A wafer robot's arm has two hollow links with wiring inside, open at the top. This lid closes one of them. Datum: axis of the joint that carries the link, on the link's top face; x along the link, in mm.

- The link is 96 wide, with a round end about the datum.
- Its opening runs from x −35 to 110 and is 70 wide. A cable way, 22 wide, leads on to the next joint.
- M4 threads at x 0 and 100, y ±42.
- The next joint's Ø88 flange stands on the same face, centred at x 160.
- The next link sweeps across 12 above the face; lid and screw heads must stay below it.
- Nothing may stand out beyond the link's sides.
- It comes off for work on the wiring, and carries no load.
- Clean air; wiped with isopropanol.
- 20 a year.

Nothing loads the lid, so it is a flat sheet, 2 thick. With M4 button heads of about 2.2 it stands 4.2 high and leaves nearly 8 under the next link.

Aluminium 5052 keeps the moving arm light. The sheet is laser cut and painted, so that it wipes clean.

The outline follows the link: a half circle of radius 48 about the joint, then straight sides 96 apart. It ends square at x 115. That covers the opening by 5 and stops 1 short of the next joint's flange, which begins at x 116; over the cable way that leaves a slit 1 to 2.4 wide. The lid can therefore be lifted off without taking the joint apart.

Four 4.5 holes take the M4 screws. At y ±42 they sit in the 13 wide rim between the opening and the link's side.

The model, in OpenSCAD:

```openscad
// Link cover.

$fn = 192;

LINK_R = 48;
LINK_COVER = 2;
LINK_COVER_END = 115;
LINK_COVER_SCREWS = [for (x = [0, 100], y = [-42, 42]) [x, y]];
CLEAR_4 = 4.5;

module cover() {
    linear_extrude(LINK_COVER)
        difference() {
            union() {
                circle(r = LINK_R);
                translate([0, -LINK_R])
                    square([LINK_COVER_END, 2 * LINK_R]);
            }
            for (p = LINK_COVER_SCREWS)
                translate(p)
                    circle(d = CLEAR_4);
        }
}

cover();
```
